300 a year of the last intermediate shaft in a robot's wrist-tilt drive, please. It is heavily loaded, and the space is short.

Zero is the outer face of the inner bearing. That bearing is 9 × 24 × 7 mm, at 0 to 7 mm. The outer one is 17 × 30 × 7 mm, at 33 to 40 mm; it sits in a removable cover and must slide off the shaft by hand with it. A wheel 10 mm wide and 90 mm across sits at 8 to 18 mm, with an 18.00 mm bore and a keyway for a 4 × 4 × 8 mm key. The output gear has 78 unshifted teeth of module 1.5 and 20°, spans 19 to 31 mm, and lies 72 mm away.

The output peaks at 130 N m, which is 30 N m here, reversing. No play is allowed between wheel and shaft. It runs in grease.

A 72 mm centre distance gives an 18-tooth pinion, 30 mm over the tips. I cut it on the shaft, from 18 to 32 mm, which overlaps the gear by 1 mm at each side. At peak the tooth force is 130 / 0.0585 = 2,220 N, and the flanks see nearly 1,400 MPa, so the steel is 16MnCr5, case-hardened and ground.

A key alone would work loose under reversing load. The wheel's seat is therefore 18.03 mm. With 0.03 mm of interference the joint presses at about 160 MPa and grips some 80 N m, over twice the peak; the key is only a reserve. The wheel stops against the pinion's end face.

The outer journal is ground to 17 mm for a push fit, so the cover comes off by hand. Beside it a 19.5 mm shoulder, 1 mm long, meets only the inner ring. An 11.5 mm shoulder does the same at the 9 mm end. The whole shaft is 40 mm long.

The model, in FreeCAD:

```python
"""J5 second shaft."""

import math

import FreeCAD as App
import Part
from FreeCAD import Vector

WRIST_BACKLASH = 0.01


def polar(radius, angle, level):
    return Vector(radius * math.cos(angle), radius * math.sin(angle), level)


def steps(start, *lands):
    """The profile of a stepped shaft: each land is (diameter, the level where it ends)."""
    profile = [(0, start)]
    for d, end in lands:
        profile += [(d, profile[-1][1]), (d, end)]
    return profile + [(0, profile[-1][1])]


def chamfered(profile, size):
    """The profile with every outside corner broken."""
    corners, out = [Vector(d / 2, 0, level) for d, level in profile], []
    for before, corner, after in zip(corners[-1:] + corners, corners, corners[1:] + corners[:1]):
        back, on = (before - corner).normalize(), (after - corner).normalize()
        outside = corner.x > 0 and back.cross(on).y > 0.99
        out += [corner + back * size, corner + on * size] if outside else [corner]
    return out


class Gear:
    """Involute spur teeth of 20 degrees; a tooth is centred on the first cross axis."""

    def __init__(self, module, teeth, backlash=WRIST_BACKLASH):
        self.module = module
        self.teeth = teeth
        self.backlash = backlash
        self.tip = module * (teeth + 2)

    def sketch(self, level):
        pressure, pitch_r = math.radians(20), self.module * self.teeth / 2
        base_r, tip_r = pitch_r * math.cos(pressure), self.tip / 2
        root_r = tip_r - 2.25 * self.module
        at_base = (math.pi / 2 - self.backlash / self.module) / self.teeth + math.tan(pressure) - pressure
        flank = [base_r + (tip_r - base_r) * (k / 5) ** 2 for k in range(6)]

        def on_flank(r, tooth, side):
            roll = math.acos(min(base_r / r, 1))
            return polar(r, 2 * math.pi * tooth / self.teeth + side * (at_base - math.tan(roll) + roll), level)

        edges = []
        for k in range(self.teeth):
            rising = [on_flank(r, k, -1) for r in flank]
            falling = [on_flank(r, k, 1) for r in reversed(flank)]
            root = on_flank(root_r, k, 1)
            up, down = Part.BSplineCurve(), Part.BSplineCurve()
            up.interpolate(rising)
            down.interpolate(falling)
            edges += [
                Part.makeLine(on_flank(root_r, k, -1), rising[0]),
                up.toShape(),
                Part.makeLine(rising[-1], falling[0]),
                down.toShape(),
                Part.makeLine(falling[-1], root),
                Part.makeLine(root, on_flank(root_r, (k + 1) % self.teeth, -1)),
            ]
        return Part.Face(Part.Wire(edges))


KEYS, COUNTER_KEY = {6: 28, 5: 16, 4: 8}, 4  # DIN 6885 width: length
J5_PINION_2 = Gear(1.5, 18)
COUNTER_BEARING = (9, 24, 7)
PINION_BEARING = (17, 30, 7)  # beside the last pinion of J5
LARGE_SEAT_D, LARGE_SEAT_PRESS = 18, 0.03

# A pinion cut on its shaft, with a keyed wheel pressed on beside it.
teeth = (18, 32)
wheel_at, wheel_width = 8, 10
lands = [(11.5, 8), (LARGE_SEAT_D + LARGE_SEAT_PRESS, 18), (J5_PINION_2.tip, 32), (19.5, 33)]
length = lands[-1][1] + PINION_BEARING[2]
profile = chamfered(steps(0, (COUNTER_BEARING[0], COUNTER_BEARING[2]), *lands, (PINION_BEARING[0], length)), 0.3)
key_at = wheel_at + wheel_width / 2


def key_floor(shaft_d, key):
    return shaft_d / 2 - 0.6 * key


def key_outline(key, middle, floor):
    r = key / 2
    low, high = middle - (KEYS[key] - key) / 2, middle + (KEYS[key] - key) / 2
    return Part.Face(Part.Wire([
        Part.Arc(Vector(floor, -r, low), Vector(floor, 0, low - r), Vector(floor, r, low)).toShape(),
        Part.makeLine(Vector(floor, r, low), Vector(floor, r, high)),
        Part.Arc(Vector(floor, r, high), Vector(floor, 0, high + r), Vector(floor, -r, high)).toShape(),
        Part.makeLine(Vector(floor, -r, high), Vector(floor, -r, low)),
    ]))


def cut_teeth(shape, gear, start, end):
    ring = Part.makeCylinder(gear.tip / 2 + 1, end - start, Vector(0, 0, start))
    return shape.cut(ring.cut(gear.sketch(start).extrude(Vector(0, 0, end - start))))


shaft = Part.Face(Part.makePolygon(profile + profile[:1])).revolve(Vector(0, 0, 0), Vector(0, 0, 1), 360)
shaft = cut_teeth(shaft, J5_PINION_2, *teeth)
keyway = key_outline(COUNTER_KEY, key_at, key_floor(LARGE_SEAT_D, COUNTER_KEY)).extrude(Vector(COUNTER_KEY, 0, 0))
shaft = shaft.cut(keyway).removeSplitter()

result = shaft
Part.show(result)
```
